One electronics box on the robot has heavy battery leads coming out of its front. Its front cover must shield the battery's terminals but leave the way free for those leads. Four covers are needed a year.

Heights count from the box floor. The lid is at 216 mm. The lowest 100 mm must stay open across the full width. The terminals are between 160 and 175 mm up, about 90 mm behind the cover; the battery's case starts 30 mm behind it.

The cover lies against two corner posts with vertical M6 slots, their centres 202.6 mm apart. It fits between the side panels, which leave 227.6 mm.

A hand pushing with 50 N in the middle must not press the cover against the battery. The box is used in dry weather only.

A flat sheet across the upper part of the opening does the job. It is laser-cut from 1.2 mm 5052-H32, with no folds.

The panel is 227 mm wide, which leaves 0.3 mm to the side panel on each side. It reaches from 112 to 216 mm above the floor. The leads therefore keep more than their 100 mm, and the terminals lie well behind covered height. A panel of the full 227.6 mm would have no clearance, and a sheet cut even 0.1 mm over size would hold a side panel off its post.

Four 6.6 mm holes, 202.6 mm apart and at heights of 135 and 185 mm, line up with the post slots. The slots take up any error in height.

Treated as a strip resting on the posts, the sheet bends about 8 mm under a 50 N push, at roughly 100 MPa. The battery is 30 mm away and the sheet springs back. Thicker sheet would add mass without a need.

The lower edge is a cut edge, so the leads have to be tied back to the posts and not rest on it.

The part in FreeCAD (millimetres):

```python
"""Half panel, drawn lying flat: y is the height above the box floor, x counts from the panel's middle, and z = 0 is halfway through the sheet."""

import FreeCAD as App
import Part
from FreeCAD import Vector

BOTH = (-1, 1)
CLEAR = {3: 3.4, 4: 4.5, 5: 5.5, 6: 6.6, 8: 9}
BAR = 25
BOX_W = 230
BOX_H = 216
PANEL_T = 1.2
POST_SPAN_X = BOX_W - BAR - 2 * PANEL_T
HALF_PANEL_SCREWS = (135, 185)
HALF_PANEL_LOW = 112
SIDE_GAP = 0.3  # to the side panel at each end
middle = 0
width = POST_SPAN_X + BAR - 2 * SIDE_GAP
span = POST_SPAN_X
low = HALF_PANEL_LOW
screws = HALF_PANEL_SCREWS

sheet = Part.makeBox(width, BOX_H - low, PANEL_T, Vector(middle - width / 2, low, -PANEL_T / 2))
corners = [e for e in sheet.Edges if abs(e.Length - PANEL_T) < 1e-6]
sheet = sheet.makeFillet(1, corners)

holes = [
    Part.makeCylinder(CLEAR[6] / 2, PANEL_T + 2, Vector(middle + k * span / 2, z, -PANEL_T / 2 - 1))
    for k in BOTH
    for z in screws
]
sheet = sheet.cut(holes)

result = sheet
Part.show(result)
```
